Between the decks of a small indoor rover, this part holds the servo that swivels the arm, and it is also the upper stop for two wheel springs. Taking the swivel axis as origin and x to the rear, it is clamped between M3 columns below and sleeves above at (±24, ±24) mm; the servo stands in it with its shaft up on the axis and its long end to the rear (case 40.4 × 20 mm, shaft 10.1 mm from the short end, where the lead leaves, ears 54.5 mm long with holes on 49.5 × 10). The springs, 9 mm across, push up from below at (4, ±20) with up to 4.2 N each and must not wander, the servo reacts with up to 1 N m, a separate bearing carries the arm's weight, and 200 are made a year.

The loads are small. The servo's 1 N m spreads over four columns 34 mm from the axis, 1 / (4 × 0.034) = 7.4 N each, and the springs add 8.4 N in all. The arm's load passes from the sleeves to the columns straight through the clamped corners. So 3 mm acrylic is enough, and laser cutting gives the window and all the holes in true position to each other.

The window is 40.9 × 20.5 mm, 0.5 mm over the case each way, with a notch at the short end for the lead. The ears rest on top and take four M3 screws.

Towards the front and sides the plate ends 5 mm beyond the columns. To the rear it runs to x = 42, since the servo's ear reaches x = 37.4.

A 3.4 mm hole above each spring takes a screw and nut. The nut sits inside the coil and keeps it in place.

The part in CadQuery (millimetres):

```python
"""Servo plate."""

import cadquery as cq

PLATE = 3
M3_CLEAR = 3.4
SERVO_L = 40.4
SERVO_W = 20
SERVO_AXIS = 10.1  # from the short end, where the lead leaves
SERVO_MID = SERVO_AXIS - SERVO_L / 2
EAR_PITCH = (49.5, 10)
EAR_HOLES = [(SERVO_MID + i * EAR_PITCH[0] / 2, k * EAR_PITCH[1] / 2) for i in (-1, 1) for k in (-1, 1)]
SERVO_PLAY = 0.5
LEAD_NOTCH = (3.6, 5)
CRADLE_X = 4
SPRINGS = [(CRADLE_X, k * 20) for k in (-1, 1)]
COLUMNS = [(i * 24, k * 24) for i in (-1, 1) for k in (-1, 1)]
HOUSING_W = 58
HOUSING_R = 5
SERVO_PLATE_REAR = 42


def holes(places, diameter=M3_CLEAR):
    return cq.Workplane("XY").pushPoints(places).circle(diameter / 2).extrude(PLATE)


def servo_seat(axis, turn=0):
    """Window, lead notch and ear holes for a standard servo whose short end points along turn."""
    window = (
        cq.Workplane("XY")
        .center(SERVO_MID, 0)
        .rect(SERVO_L + SERVO_PLAY, SERVO_W + SERVO_PLAY)
        .extrude(PLATE)
        .edges("|Z")
        .fillet(1)
    )
    notch = cq.Workplane("XY").center(SERVO_AXIS, 0).rect(*LEAD_NOTCH).extrude(PLATE)
    return (
        window.union(notch)
        .union(holes(EAR_HOLES))
        .rotate((0, 0, 0), (0, 0, 1), turn)
        .translate((axis[0], axis[1], 0))
    )


plate = (
    cq.Workplane("XY")
    .box(HOUSING_W / 2 + SERVO_PLATE_REAR, HOUSING_W, PLATE, centered=(False, True, False))
    .translate((-HOUSING_W / 2, 0, 0))
    .edges("|Z")
    .fillet(HOUSING_R)
    .cut(servo_seat((0, 0), 180))
    .cut(holes(COLUMNS + SPRINGS))
)

result = plate
```
